Three of these hollow lower halves, 60,000 a year, carry a pond skimmer, and each must displace 0.31 l below its seam (z = 0, with x outward from the skimmer's axis). A cap closes it along a shield outline with its tip at x = 167 mm, 79 mm wide at x = 112, and an inner arc of 80 mm radius; the cap's edge stands at z = 0.4, and its step leaves room 1 mm inside the outline up to z = 2, for an ultrasonic weld. Below, it plugs into a socket in the tub whose mouth, 16.5 × 30.5 mm with 1° of draft, lies at x = 93, z = -53, and whose floor has a 13 × 23.2 mm opening with its underside at z = -101; a hand may lift the float's tip with 45 N, in sun and pond water.

45 N at the tip acts 74 mm from the socket's centre, which is 3.3 N m. A hollow stem of 16 × 30 mm with 2.4 mm walls has a section modulus of about 850 mm³, so it sees 3.9 MPa. Two knee ribs, 22 mm high at the stem, spread that load into the hull's floor.

Below the stem, two prongs reach through the socket's floor. Each is 2.2 mm thick, 18.3 mm long to its hook, and bends 1 mm to pass: 3 × 2.2 × 1 / (2 × 18.3²) = 1% strain, which ASA takes. There is 0.3 mm of play behind the hooks, so that they always click home.

The hull is 53 mm deep, with a 10 mm radius at the bottom edge. Injection moulding suits the open shell; only the hook faces need slides.

At the seam a 1.6 mm tongue centres the cap, and a 0.4 mm ridge on it melts to close the weld.

CAD program (CadQuery, mm):

```python
"""Float shell."""

import math
import cadquery as cq

WALL = 2.4
DRAFT = 1
FINE_DRAFT = 0.6  # sliding faces, ribs and cores
HOOK_PLAY = 0.3  # behind every catch, so that it always clicks home
RIB_T = 1.5


def lean(depth, angle=DRAFT):
    """How far a drafted face moves in over that depth."""
    return depth * math.tan(math.radians(angle))


FLOAT_TIP, FLOAT_WAIST, FLOAT_HALF = 167, 112, 39.5
NOSE_R, FLANK_R, CORNER_R = 32, 120, 3.5
CRESCENT_R, CRESCENT_SLOPE = 80, 11
CAP_DRAFT = 4
TONGUE_H, TONGUE_INSET, SEAM_GAP = 1.6, 1.2, 0.4
DIRECTOR_INSET, DIRECTOR_W, DIRECTOR_FLANK = 1.6, 0.6, 30
SHELL_H, SHELL_DRAFT, BILGE_R = 53, 3, 10
STEM_X, STEM_L, STEM_W, STEM_H, STEM_R = 93, 16, 30, 30, 3.5
KNEE_H, KNEE_END = 22, 135  # the ribs that tie the stem into the hull
PRONG_Y, PRONG_W, PRONG_T = 11.5, 12, 2.2
BARB, BARB_H = 1, 4  # every catch overlaps by this much, behind this long a ramp
SOCKET_DEPTH = 48
PRONG_ROOT, PRONG_HOOK = -SHELL_H - STEM_H, -SHELL_H - SOCKET_DEPTH - HOOK_PLAY


def pad(x, y, z, length, width, radius=0):
    """A level rectangle about that point."""
    sketch = cq.Sketch().rect(length, width)
    if radius:
        sketch = sketch.vertices().fillet(radius).reset()
    return cq.Workplane("XY", origin=(x, y, z)).placeSketch(sketch)


def barb(root, tip, width):
    """A catch that points along +x: its hook face is z = 0, its ramp lies below."""
    catch = (
        cq.Workplane("XZ")
        .polyline([(root, 0), (tip, 0), (tip, -0.5), (root, -BARB_H)])
        .close()
        .extrude(width / 2, both=True)
    )
    return catch.intersect(pad(root, 0, 0, 2 * BARB_H, width).extrude(-BARB_H, taper=DRAFT))


def rib(root, *corners, thickness=RIB_T):
    """An upright rib on the XZ plane through its corners, drafted away from the height of its root."""
    (x0, x1), (z0, z1) = [(min(values), max(values)) for values in zip(*corners)]
    web = cq.Workplane("XZ").polyline(corners).close().extrude(thickness, both=True)
    draft = pad((x0 + x1) / 2, 0, root, x1 - x0 + 2, thickness).extrude(z0 + z1 - 2 * root, taper=FINE_DRAFT)
    return web.intersect(draft)


def polar(radius, angle):
    return radius * math.cos(math.radians(angle)), radius * math.sin(math.radians(angle))


def float_plan(inset):
    """The shield: a round nose, and a shoulder and a flank on each side, all tangent."""
    nose_x = FLOAT_TIP - NOSE_R
    shoulder_r = ((nose_x - FLOAT_WAIST) ** 2 + FLOAT_HALF ** 2 - NOSE_R ** 2) / (2 * (FLOAT_HALF - NOSE_R))
    angle = math.degrees(math.atan2(shoulder_r - FLOAT_HALF, nose_x - FLOAT_WAIST))

    def on_arc(x, y, radius, at):
        dx, dy = polar(radius - inset, at)
        return x + dx, y + dy

    nose = on_arc(nose_x, 0, NOSE_R, angle)
    shoulder = on_arc(FLOAT_WAIST, FLOAT_HALF - shoulder_r, shoulder_r, (angle + 90) / 2)
    waist = (FLOAT_WAIST, FLOAT_HALF - inset)
    flank = on_arc(FLOAT_WAIST, FLOAT_HALF - FLANK_R, FLANK_R, 101)
    heel = on_arc(FLOAT_WAIST, FLOAT_HALF - FLANK_R, FLANK_R, 112)
    return (
        cq.Workplane("XY")
        .moveTo(nose[0], -nose[1])
        .threePointArc((FLOAT_TIP - inset, 0), nose)
        .threePointArc(shoulder, waist)
        .threePointArc(flank, heel)
        .lineTo(heel[0], -heel[1])
        .threePointArc((flank[0], -flank[1]), (waist[0], -waist[1]))
        .threePointArc((shoulder[0], -shoulder[1]), (nose[0], -nose[1]))
        .close()
    )


def float_block(inset, height, side_draft, crescent_draft, bilge=0):
    """The shield drawn up from the seam, its inner end hollowed to an arc round the skimmer's axis."""
    if side_draft > 0:
        block = float_plan(inset).extrude(height, taper=side_draft)
    else:  # widens upwards
        top = float_plan(inset + lean(height, side_draft)).val().translate(cq.Vector(0, 0, height))
        block = cq.Workplane(obj=cq.Solid.makeLoft([float_plan(inset).val(), top], True))
    if bilge:
        block = block.faces(">Z").edges("not %LINE").fillet(bilge)
    cone = cq.Solid.makeCone(CRESCENT_R + inset, CRESCENT_R + inset + lean(height + 1, crescent_draft), height + 1)
    # the cone's seam is turned away from the float
    block = block.cut(cq.Workplane(obj=cone).rotate((0, 0, 0), (0, 0, 1), 180))
    return block.faces("<X").edges().filter(lambda e: e.BoundingBox().zlen > 0.5).fillet(CORNER_R - inset)


def seam_plan(inset, z):
    """The float's outline at its seam, so far inside it."""
    return (
        cq.Sketch()
        .face(float_plan(inset).val())
        .push([cq.Location((0, 0, 0), (0, 0, 1), 180)])
        .circle(CRESCENT_R + inset, mode="s")
        .reset()
        .vertices("<X")
        .fillet(CORNER_R - inset)
        .reset()
        .moved(cq.Location((0, 0, z)))
    )


def float_hull(inset):
    """The float below its seam, with the stem that plugs into the tub."""
    hull = float_block(inset, SHELL_H - inset, SHELL_DRAFT, DRAFT, BILGE_R - inset).mirror("XY")
    stem = pad(STEM_X, 0, inset - SHELL_H, STEM_L - 2 * inset, STEM_W - 2 * inset, STEM_R - inset)
    return hull.union(stem.extrude(-STEM_H, taper=DRAFT))


def make_float_shell():
    prong = (
        pad(STEM_X, PRONG_Y - PRONG_T / 2, PRONG_ROOT, PRONG_W, PRONG_T)
        .extrude(PRONG_HOOK - BARB_H - PRONG_ROOT, taper=FINE_DRAFT)
        .union(
            barb(PRONG_Y - 0.8, PRONG_Y + 0.1 + BARB, PRONG_W - 1)
            .rotate((0, 0, 0), (0, 0, 1), 90)
            .translate((STEM_X, 0, PRONG_HOOK))
        )
    )
    floor, over = WALL / 2 - SHELL_H, WALL - SHELL_H + KNEE_H
    knee = rib(
        floor,
        (CRESCENT_R, floor),
        (KNEE_END, floor),
        (KNEE_END, floor + WALL),
        (STEM_X + STEM_L / 2, over),
        (CRESCENT_R, over),
    )

    # the weld melts this ridge and closes the seam; it stands unmelted here
    flank = lean(SEAM_GAP, DIRECTOR_FLANK)
    director = (
        cq.Workplane("XY")
        .placeSketch(
            seam_plan(DIRECTOR_INSET, TONGUE_H),
            seam_plan(DIRECTOR_INSET + flank, TONGUE_H + SEAM_GAP),
        )
        .loft(ruled=True)
    )
    director = director.cut(
        cq.Workplane("XY")
        .placeSketch(
            seam_plan(DIRECTOR_INSET + DIRECTOR_W, TONGUE_H),
            seam_plan(DIRECTOR_INSET + DIRECTOR_W - flank, TONGUE_H + SEAM_GAP),
        )
        .loft(ruled=True)
    )

    shell = (
        float_hull(0)
        .union(float_block(TONGUE_INSET, TONGUE_H, CAP_DRAFT, CRESCENT_SLOPE))
        .cut(float_block(WALL - 0.1, TONGUE_H + 1, -FINE_DRAFT, -FINE_DRAFT))
        .cut(float_hull(WALL))
    )
    for side in (1, -1):
        shell = shell.union(knee.translate((0, side * (STEM_W - WALL) / 2, 0)))
    return shell.union(director).union(prong).union(prong.mirror("XZ"))


result = make_float_shell()
```
